This cover closes the tail of a tethered drone against 1 mm wires and spray, and must drop off downwards without unplugging anything, once the belly in front is off; the belly goes on last. Coordinates: x aft, z up from the floor, y from the centreline. It hangs under a deck at z 168.5 on M3x8 screws at (207.5, ±29) and (244.5, ±80), clear of rotor openings of radius 87 at (140, ±93). In front, the belly's spine ends at x 139.7, 12 mm wide with 1.6 mm walls, its underside at z 96. Behind, a fixed panel of radius 145 to 148 about (132, 0) spans ±34° down to z 92. A lap of radius 145 to 146.1 backs its edges, out to ±35.3° and down to z 87. Its toe, of radius 143 to 146.1, spans ±31° down to z 87 and needs holding both ways. The power unit inside reaches down to z 94. A 3 mm tether runs along the underside and must be held there, put in from the side. Sixty a year.

The walls have to follow two rotor circles and the panel's arc, with lugs, a groove and clips besides. At sixty a year I sinter that in PA12, 1.6 mm thick, rather than pay for a mould with slides.

The floor drops from the spine to z 82, below the power unit. Four lugs, 9 mm deep, take M3 inserts and run outboard into the walls. Seams are 0.5 to 0.6 mm, too narrow for a 1 mm wire. Behind the front seam, two 1 mm tongues reach 4.7 mm into the spine. They stand above its closed underside, so the belly must come off before this cover.

A 2.5 mm lip inside the rear wall forms a groove for the panel's toe, with 0.3 mm of play on each side. Water leaves by three 3.6 mm drains under small roofs.

Two clips, 18 mm long, hold the tether. Each is a 1.6 mm arm whose bead leaves 2.4 mm to the floor, so the tether bends it by 0.6 mm. Over 12 mm that strains the nylon by about 1% (1.5 × 1.6 × 0.6 / 12²).

The part in CadQuery (millimetres):

```python
"""Tail shell."""

import math
import cadquery as cq

SIDES = (1, -1)  # right, left
M3_INSERT_D = 4
INSERT_HOLE_L = 7.5
ROTOR_X, ROTOR_Y = 140, 93
OPENING_R = 87
PLATE_T = 1.5
DECK_TOP = 170
DECK_UNDER = DECK_TOP - PLATE_T
SHOULDER_Y = 142.5
TAIL_CENTRE_X = 132
TAIL_R = 148
LEAD_IN = 0.8
WALL = 1.6
SEAM_GAP = 0.6
TAIL_FLOOR = 82
SPINE_KEEL, POD_EDGE_R = 96, 4
TAIL_KEEL = ((ROTOR_X - 10, SPINE_KEEL + 2), (214, TAIL_FLOOR), (290, TAIL_FLOOR))
POD_TIP_R = 4.5
LUG_W = 10
LUG_H = 9
TAIL_LUGS = ((207.5, 29), (244.5, 80))
LAP_T, LAP_L, LAP_GAP, TONGUE_FOOT = 1, 5, 0.3, 106  # two tongues lie behind the front seam, and leave it open at the keel, so that what runs down it drips out
DRAINS, DRAIN_D, DRAIN_ROOF_W, DRAIN_GAP = ((243, 75), (247, 0), (243, -75)), 4, 12, 2
TETHER_D, TETHER_CLIP_XS, TETHER_CLIP_L = 3, (230, 265), 18  # they hold the tether along the keel
TETHER_ARM_L, TETHER_ARM_GAP, TETHER_ARM_BEAD_H, TETHER_ARM_ROOT_R = 12, TETHER_D + 0.2, 0.8, 1.5  # each clip is a springy arm with a round bead, which spares the jacket
PANEL_ANGLE = 34
PANEL_T = 3
PANEL_FOOT = 92
PANEL_TOE_ANGLE = 31
PANEL_TOE_R = 143
TOE_LIP_T = 2.5


def on_circle(diameter, angles):
    return [(diameter / 2 * math.cos(math.radians(a)), diameter / 2 * math.sin(math.radians(a))) for a in angles]


def both_sides(*points):
    return [(x, side * y) for x, y in points for side in SIDES]


TAIL_SCREWS = both_sides(*TAIL_LUGS)


def level(z):
    """A level workplane at a height."""
    return cq.Workplane("XY", origin=(0, 0, z))


def hull_section(front, corner_r, wall):
    """A level section of the tail: what the rotor circles leave of the tail's arc."""
    front_x = front + wall
    tail_r = TAIL_R - wall
    rotor_r = OPENING_R + wall
    front_y = ROTOR_Y - math.sqrt(rotor_r**2 - (ROTOR_X - front_x) ** 2)

    # the tip, where the tail's arc meets the rotor circle
    dx, dy = ROTOR_X - TAIL_CENTRE_X, ROTOR_Y
    apart = math.hypot(dx, dy)
    angle = math.atan2(dy, dx) - math.acos((tail_r**2 + apart**2 - rotor_r**2) / (2 * tail_r * apart))
    tip_x, tip_y = TAIL_CENTRE_X + tail_r * math.cos(angle), tail_r * math.sin(angle)

    mid = rotor_r * math.sqrt(0.5)
    mid_x, mid_y = ROTOR_X + mid, ROTOR_Y - mid
    return (
        cq.Sketch()
        .segment((front_x, front_y), (front_x, -front_y))
        .arc((front_x, -front_y), (mid_x, -mid_y), (tip_x, -tip_y))
        .arc((tip_x, -tip_y), (TAIL_CENTRE_X + tail_r, 0.0), (tip_x, tip_y))
        .arc((tip_x, tip_y), (mid_x, mid_y), (front_x, front_y))
        .assemble()
        .vertices()
        .fillet(corner_r - wall)
        .reset()
    )


def pod(keel, front, wall=0):
    """The tail: upright walls down to a sloping keel; with a wall, the room inside it, open at the top."""
    side = (
        cq.Workplane("XZ", origin=(0, SHOULDER_Y, 0))
        .polyline([(x, z + wall) for x, z in keel] + [(keel[-1][0], 2 * DECK_TOP), (keel[0][0], 2 * DECK_TOP)])
        .close()
        .extrude(2 * SHOULDER_Y)
        .edges(cq.selectors.NearestToPointSelector((keel[1][0], 0, keel[1][1] + wall)))
        .fillet(100 - wall)
    )
    return (
        level(wall)
        .placeSketch(hull_section(front, POD_TIP_R, wall))
        .extrude(DECK_UNDER)
        .intersect(side)
        .edges("not(|Z or |Y or >Z)")  # the floor's outline
        .fillet(POD_EDGE_R - wall)
    )


def deck_lugs(screws):
    """Blocks for the inserts by which a shell hangs under the deck; each reaches outboard to the wall."""
    return (
        level(DECK_UNDER - LUG_H)
        .pushPoints([(x, y + math.copysign(15, y)) for x, y in screws])
        .slot2D(30 + LUG_W, LUG_W, 90)
        .extrude(LUG_H + 2 * WALL)
    )


def tongues():
    """Two strips by which the tail reaches into the belly."""
    outside = ROTOR_Y - OPENING_R - WALL - LAP_GAP
    height = DECK_UNDER - TONGUE_FOOT
    strips = (
        level(TONGUE_FOOT)
        .pushPoints(both_sides((ROTOR_X, outside - LAP_T / 2)))
        .rect(2 * LAP_L, LAP_T)
        .extrude(height)
    )
    feet = (
        level(TONGUE_FOOT)
        .pushPoints(both_sides((ROTOR_X + (SEAM_GAP / 2 + LAP_L) / 2, outside)))
        .rect(LAP_L - SEAM_GAP / 2, 2 * LAP_T)
        .extrude(height)
    )
    return strips.union(feet)


def tail_arc(inner_r, outer_r, half_angle, foot, top=DECK_UNDER):
    """A stretch of the tail's round wall, between two heights."""
    inner = on_circle(2 * inner_r, (half_angle, 0, -half_angle))
    outer = on_circle(2 * outer_r, (-half_angle, 0, half_angle))
    return (
        cq.Workplane("XY", origin=(TAIL_CENTRE_X, 0, foot))
        .moveTo(*outer[0])
        .threePointArc(outer[1], outer[2])
        .lineTo(*inner[0])
        .threePointArc(inner[1], inner[2])
        .close()
        .extrude(top - foot)
    )


def tether_clip(x):
    """A clip under the keel. Its section's x is the drone's y, and its y runs up from the keel's underside; the tether is pushed in from the section's +x, over the bead."""
    root, tip, under = -TETHER_ARM_L / 2, TETHER_ARM_L / 2, -TETHER_ARM_GAP - WALL
    bead_r = (WALL + TETHER_ARM_BEAD_H) / 2
    bead_end = tip - math.sqrt(bead_r**2 - (WALL - bead_r) ** 2)
    bend_x, bend_y = root + TETHER_ARM_ROOT_R, -TETHER_ARM_GAP + TETHER_ARM_ROOT_R
    return (
        cq.Workplane("YZ", origin=(x - TETHER_CLIP_L / 2, 0, TAIL_FLOOR))
        .moveTo(root - WALL, WALL / 2)
        .lineTo(root - WALL, bend_y)
        .tangentArcPoint((bend_x, under), relative=False)
        .lineTo(tip, under)
        .tangentArcPoint((bead_end, -TETHER_ARM_GAP), relative=False)
        .lineTo(bend_x, -TETHER_ARM_GAP)
        .tangentArcPoint((root, bend_y), relative=False)
        .lineTo(root, WALL / 2)
        .close()
        .extrude(TETHER_CLIP_L)
    )


def make_tail_shell():
    """It carries nothing electric, and rises round the tail panel."""
    lip_r = PANEL_TOE_R - LAP_GAP
    lip = (  # it backs the panel's toe
        tail_arc(lip_r - TOE_LIP_T, lip_r, PANEL_TOE_ANGLE, TAIL_FLOOR + WALL / 2, PANEL_FOOT - 1)
        .edges(">Z")
        .edges(">X")
        .chamfer(LEAD_IN)
    )
    room = pod(TAIL_KEEL, ROTOR_X - 8, WALL).cut(deck_lugs(TAIL_SCREWS))
    ahead = (
        cq.Workplane("YZ", origin=(ROTOR_X + SEAM_GAP / 2, 0, 0))
        .rect(2 * SHOULDER_Y, 3 * DECK_TOP)
        .extrude(-20)
    )
    shell = (
        pod(TAIL_KEEL, ROTOR_X - 8)
        .cut(room)
        .cut(ahead)
        .union(tongues())
        .cut(tail_arc(TAIL_R - PANEL_T, TAIL_R + 1, PANEL_ANGLE + 0.2, PANEL_FOOT - SEAM_GAP))
        .union(lip)
        .cut(level(DECK_UNDER).pushPoints(TAIL_SCREWS).circle(M3_INSERT_D / 2).extrude(-INSERT_HOLE_L))
    )

    # a roof over each drain stops a wire and splashes
    drains = level(TAIL_FLOOR + WALL).pushPoints(DRAINS)
    shell = (
        shell.union(drains.rect(DRAIN_ROOF_W, DRAIN_D + 2 * WALL).extrude(DRAIN_GAP + WALL))
        .cut(level(TAIL_FLOOR + WALL).pushPoints(DRAINS).rect(DRAIN_ROOF_W, DRAIN_D).extrude(DRAIN_GAP))
        .cut(level(TAIL_FLOOR).pushPoints(DRAINS).circle((DRAIN_D - 0.4) / 2).extrude(WALL))
    )

    for x in TETHER_CLIP_XS:  # the tether is pushed in from the side
        shell = shell.union(tether_clip(x))
    return shell


result = make_tail_shell()
```
